A drone of 4.6 kg lands on two skids at up to 1 m/s, and a pair of legs, front or rear, joins them to the body. Seen from the front, with the ground midway between the skids as datum, y across and z up: the body's saddle grips the legs over y ±26 and has M3 bolts at y ±18, z 115, and a seat for their top edge at z = 124. The skids are 1.9 mm sheet on edge, about 29 mm high here, their soles at y = ±179, leaning inward 22°. They have a slot from above, down to 22 mm from the sole. Allow 730 N on the pair. A foot may slide outward on landing, and must not come off its skid. The budget has no room for tooling at 40 pairs a year.

Both legs in one flat piece need no joint in the middle, and a laser cuts it without tooling. Each leg takes 365 N. At the saddle's edge, 153 mm inboard of the sole, that bends a section of 24 x 2.5 mm to 233 MPa; 7075-T6 yields at about 500. Sideways, a leg some 20 mm wide and 170 mm long buckles near 630 N in this alloy. Phenolic laminate of the same thickness would go at about 66 N. 2.5 mm is a stock thickness of 7075-T6 sheet, so the laser cuts it as it comes, and it fits the slots in skid and saddle. Stock sheet of 2 mm would buckle near 320 N, short of the leg's 365 N.

The legs taper toward the feet, as the bending does. Each foot is a fork that drops over the skid in a half lap, through a slot 2.15 mm wide at the skid's lean. Small reliefs in its corners let it seat flat. The ground's push on the leaning skid prises the outer prong open, with up to 365 N x sin 22° = 137 N across the sole when the foot slides outward freely; friction takes some of that off. So that prong widens from its tip to about 6 mm at the root. Beside the relief 5.4 mm are left, which 137 N on a lever of 22 mm bends to about 250 MPa in 2.5 mm sheet. Black anodising protects the edges.

The part in CadQuery (millimetres):

```python
"""Leg arch, drawn flat: x and y here are the brief's y and z, and the thickness runs along z."""

import math
import cadquery as cq

ARCH_T = 2.5  # a stock thickness of 7075-T6 sheet
SKID_T = 1.9
SKID_Y, SKID_LEAN = 179, 22
LAP_V, LAP_PLAY, RELIEF_D = 22, 0.25, 1.8  # where arch and skid meet in their half lap; the play and the corner relief of a slotted joint
ARCH_TOP, ARCH_UNDER = 124, 100
ARCH_OUTER = [(68, ARCH_TOP, 40), (131, 79, 200)]  # y, z, radius
ARCH_TOE = [(8.5, 22, 30), (5, 6, 1.8), (-5, 6, 1.8)]  # across the skid, up it, radius; the outer prong holds the leaning skid in a landing, and widens toward its root
ARCH_INNER = [(153, 30, 60), (113, 67, 200), (58, ARCH_UNDER, 70)]
SADDLE_BOLTS = (-18, 18)
SADDLE_BOLT_Z = 115
M3_CLEAR = 3.4
SIDES = (-1, 1)  # right, left


def on_plan(place, x, y=0):
    return (place * cq.Location((x, y, 0))).toTuple()[0][:2]


SKID_Z = SKID_T / 2 * math.sin(math.radians(SKID_LEAN))


def rounded(points):
    """A closed wire through corners (x, y, radius)."""
    ends = []
    for before, here, after in zip(points[-1:] + points, points, points[1:] + points[:1]):
        p = cq.Vector(*here[:2])
        a, b = (cq.Vector(*before[:2]) - p).normalized(), (cq.Vector(*after[:2]) - p).normalized()
        half, r = a.getAngle(b) / 2, here[2]
        arc = (p + a * (r / math.tan(half)), p + (a + b).normalized() * (r / math.sin(half) - r), p + b * (r / math.tan(half)))
        ends.append([(v.x, v.y) for v in arc])
    outline = cq.Workplane("XY").moveTo(*ends[-1][2])
    for start, middle, end in ends:
        outline = outline.lineTo(*start).threePointArc(middle, end)
    return outline.close()


def both_ends(half):
    return half + [(-x, y, r) for x, y, r in reversed(half) if x]


def lap_slit(thickness, length):
    """One half of a half lap, from its floor along +y; the relief lets the floor be flat from side to side."""
    x = (thickness + LAP_PLAY) / 2
    return (
        cq.Workplane("XY")
        .moveTo(-x, 0)
        .lineTo(x, 0)
        .threePointArc((x + RELIEF_D / 2, RELIEF_D / 2), (x, RELIEF_D))
        .lineTo(x, length)
        .lineTo(-x, length)
        .lineTo(-x, RELIEF_D)
        .threePointArc((-x - RELIEF_D / 2, RELIEF_D / 2), (-x, 0))
        .close()
        .extrude(ARCH_T)
    )


FEET = [cq.Location((side * SKID_Y, SKID_Z, 0), (0, 0, 1), side * SKID_LEAN) for side in SIDES]


def arch_outline():
    toe = [(*on_plan(FEET[1], u, v), r) for u, v, r in ARCH_TOE]
    return rounded(both_ends(ARCH_OUTER + toe + ARCH_INNER))


arch = arch_outline().extrude(ARCH_T)

slit = lap_slit(SKID_T, 20).val()
for foot in FEET:
    arch = arch.cut(cq.Workplane(obj=slit.moved(foot * cq.Location((0, LAP_V, 0), (0, 0, 1), 180))))

bolts = (
    cq.Workplane("XY")
    .pushPoints([(y, SADDLE_BOLT_Z) for y in SADDLE_BOLTS])
    .circle(M3_CLEAR / 2)
    .extrude(ARCH_T)
)

result = arch.cut(bolts)
```
